A spring that makes a hand-turned knob click into 13 positions. One is needed a year, for dry indoor use.

- Datum: the seat, a boss end 5.8 mm across with a 2.35 mm pilot hole for a 2.9 mm tapping screw, whose head is 5.5 mm across. The spring lies against it from below; heights count upward.
- A 2 mm peg stands 6.5 mm beyond the boss, on the side away from the knob's grooves.
- The grooves pass 25 mm from the boss, on the line from peg to boss, and there move along that line; the knob's axis lies 36.2 mm to one side of it.
- They lie in the underside of a nylon flange 4.5 mm above the seat, at radius 36.2 mm. They are 0.75 mm deep with 30° flanks, 15° apart.
- The usable flange is 2.5 mm wide.
- The knob's electrical contacts drag with about 13 N mm; the click must clearly exceed this.
- A circuit board lies 5.4 mm below the seat.

To be felt, the click must beat the contacts' 13 N mm of drag. At 1.5 N in a 30° groove it resists with 1.5 × tan 30° × 36.2 = 31 N mm, before friction. Riding out of the groove raises the force to about 2.2 N.

I cut it by laser from 0.5 mm phosphor bronze and bend it twice: up at 45° from the flat, then down over a rounded nose. The bends have an inner radius of 1 mm, twice the thickness. The first is made 10° further than it sits, which gives the preload.

The flat tapers from 7 mm at the screw to 2.4 mm at the nose, which fits the 2.5 mm flange. At 2.2 N the stress is about 190 MPa beside the screw head and 155 MPa at the narrow end, so most of the length works as a spring.

A 3.2 mm hole takes the screw, and a 2.2 mm hole on the peg keeps the leaf from swinging far. The play in the two holes still lets the nose stray by up to 0.15 + 0.25 × 25 / 6.5 = 1.1 mm, so it must be held in line with the flange while the screw is tightened.

The part in FreeCAD (millimetres):

```python
"""Detent leaf."""

import math

import FreeCAD as App
import Part
from FreeCAD import Vector

GAP = 0.1  # between the knob's flange and the panel over it
RUN = 0.2
CASE_WALL = 2
DIAL_FLANGE = (37.5, -CASE_WALL - GAP, 2)  # the knob's flange, under a panel 2 mm thick: radius, top as counted from the panel's face, thickness
DETENT = (36.2, 0.75, 30)  # radius, depth and flank of the grooves under the flange
LEAF_SCREW, LEAF_PEG, LEAF_WIDE = 25, (31.5, 2), (2.4, 7)  # from the nose to the screw and to a peg; widths at nose and root
SCREW_HOLE = 3.2


class Strip:
    """A leaf spring that lies on z = 0, rises from x = 0, and bends down again over a crest. Both bends have an inner radius of twice its thickness."""

    def __init__(self, thick, rise, fall, height, tail):
        self.thick = thick
        self.rise = rise  # degrees
        self.fall = fall
        self.height = height
        self.tail = tail

    @property
    def radius(self):
        return 2.5 * self.thick

    @property
    def run(self):
        rise = math.radians(self.rise)
        return (self.height - self.thick - 2 * self.radius * (1 - math.cos(rise))) / math.sin(rise)

    @property
    def reach(self):
        rise = math.radians(self.rise)
        return 2 * self.radius * math.sin(rise) + self.run * math.cos(rise)

    def side(self, out):
        """The corners and arc midpoints of a line along the strip, at a distance above its middle."""
        rise, fall = math.radians(self.rise), math.radians(self.fall)

        def along(angle):
            return Vector(math.cos(angle), 0, math.sin(angle))

        def normal(angle):
            return Vector(-math.sin(angle), 0, math.cos(angle))

        start = Vector(-1, 0, self.thick / 2 + out)
        # centres of the two bends
        knee = Vector(0, 0, self.thick / 2 + self.radius)
        crest = knee - normal(rise) * (2 * self.radius) + along(rise) * self.run
        first = [knee - normal(a) * (self.radius - out) for a in (0, rise / 2, rise)]
        second = [crest + normal(a) * (self.radius + out) for a in (rise, (rise - fall) / 2, -fall)]
        return [start, *first, *second, second[-1] + along(-fall) * self.tail]

    def section(self):
        """The strip's lengthwise section, on y = 0."""
        top = self.side(self.thick / 2)
        bottom = self.side(-self.thick / 2)[::-1]
        edges = []
        for p, following in ((top, bottom), (bottom, top)):
            edges += [
                Part.LineSegment(p[0], p[1]).toShape(),
                Part.Arc(p[1], p[2], p[3]).toShape(),
                Part.LineSegment(p[3], p[4]).toShape(),
                Part.Arc(p[4], p[5], p[6]).toShape(),
                Part.LineSegment(p[6], p[7]).toShape(),
                Part.LineSegment(p[7], following[0]).toShape(),
            ]
        return Part.Face(Part.Wire(edges))


GROOVE_TOP = DIAL_FLANGE[1] - DIAL_FLANGE[2] + DETENT[1]
LEAF_THICK, LEAF_SEAT = 0.5, -8.6  # the seat's height counts from the panel's face, like the flange's
NOSE_TOP = GROOVE_TOP - 3 * LEAF_THICK * (1 / math.cos(math.radians(DETENT[2])) - 1)
LEAF = Strip(LEAF_THICK, 45, 45, NOSE_TOP - LEAF_SEAT + LEAF_THICK, 1.5)  # presses with 1.5 N, and 2.2 N between two steps


def leaf_root():
    """The corners of the detent leaf's flat part, on its +y side."""
    screw, (narrow, wide) = LEAF.reach - LEAF_SCREW, LEAF_WIDE
    return [(-1, narrow / 2), (screw, wide / 2), (LEAF.reach - LEAF_PEG[0] - LEAF_PEG[1] - 1, wide / 2)]


def make_detent_leaf():
    """Its nose clicks into the knob's grooves. It is drawn as it sits; the first bend is made at 55 degrees.
    z = 0 is the underside of the flat, so the seat is at z = 0.5. The boss's axis is at x = -18.95, and the nose lies toward +x."""
    corners = leaf_root() + [(x, -y) for x, y in reversed(leaf_root())]
    points = [Vector(x, y, 0) for x, y in corners]
    root = Part.Face(Part.makePolygon(points + points[:1])).extrude(Vector(0, 0, LEAF.thick))
    back_end = leaf_root()[-1][0]
    root = root.makeFillet(0.5, [e for e in root.Edges
                                 if abs(e.CenterOfMass.x - back_end) < 0.01 and abs(e.Length - LEAF.thick) < 0.01])
    for back, d in ((LEAF_SCREW, SCREW_HOLE), (LEAF_PEG[0], LEAF_PEG[1] + RUN)):
        root = root.cut(Part.makeCylinder(d / 2, LEAF.thick + 2, Vector(LEAF.reach - back, 0, -1)))

    section = LEAF.section().translated(Vector(0, -LEAF_WIDE[0] / 2, 0))
    nose = section.extrude(Vector(0, LEAF_WIDE[0], 0))
    return root.fuse(nose).removeSplitter()


result = make_detent_leaf()
Part.show(result)
```
